The hollow wheel arms of a paddy robot are open on top. A hatch on each keeps weeds and clods out; 100 a year.

Datum: centre of the opening.
- Opening 106 x 44 mm in a flat top face, with side walls 3 mm thick. The arm is 50 mm wide over them.
- Four bosses in the corners, at ±49 along and ±18 across, have pilot holes for 2.9 mm tapping screws.
- Up to 10 mm is free beyond each end of the opening.
- A thumb may press on it with 20 N.
- The hollow drains by itself, so water may enter.
- Sun, mud and splashes; it comes off for cleaning.

Since water may enter, this needs no seal and no rim: a flat plate is enough. It is lasered from 1.5 mm ASA sheet, which stands sun and doesn't corrode in mud.

At 112 x 48 mm it laps 3 mm over each end of the opening and 2 mm onto each side wall, and stays 1 mm inside the arm's faces, so no edge sticks out to gather weeds. The corners are rounded to 3 mm.

A thumb's 20 N in the middle of the 44 mm span, taken over a 44 mm strip, gives 220 N mm on a section modulus of 16.5 mm³, or 13 MPa. That is well within what ASA bears.

The four holes are 3.3 mm for the 2.9 mm screws, which takes up small errors in the bosses' places. Their centres lie at least 6 mm from the edge, so the sheet doesn't split there.

CAD program (build123d, mm):

```python
"""Arm hatch. x is measured along the arm from the wheel's axle, so the centre of the opening lies at x = 99, y = 0; the underside is at z = 0."""

from build123d import *

UP = (0, 0, 1)
CLEAR = {2.2: 2.6, 2.9: 3.3, 3: 3.4, 4: 4.5, 4.2: 4.6, 5: 5.5, 6: 6.6}  # clearance holes
ARM_IN = 207
ARM_OUT = 257
TROUGH_U = (46, 152)
HATCH_T = 1.5
ARM_WALL = 3
HATCH_SCREWS = [(u, y) for u in (TROUGH_U[0] + 4, TROUGH_U[1] - 4) for y in (ARM_IN + ARM_WALL + 4, ARM_OUT - ARM_WALL - 4)]


def pierced(shape, thickness, *holes):
    """A flat piece; each of holes is (diameter, places)."""
    with BuildPart() as piece:
        extrude(shape, thickness, dir=UP)
        for d, places in holes:
            with Locations(*places):
                Hole(d / 2)
    return piece.part


with BuildSketch() as panel:
    with Locations((sum(TROUGH_U) / 2, 0)):
        RectangleRounded(TROUGH_U[1] - TROUGH_U[0] + 6, ARM_OUT - ARM_IN - 2, 3)

result = pierced(panel.sketch, HATCH_T, (CLEAR[2.9], [(u, y - (ARM_IN + ARM_OUT) / 2) for u, y in HATCH_SCREWS]))
```
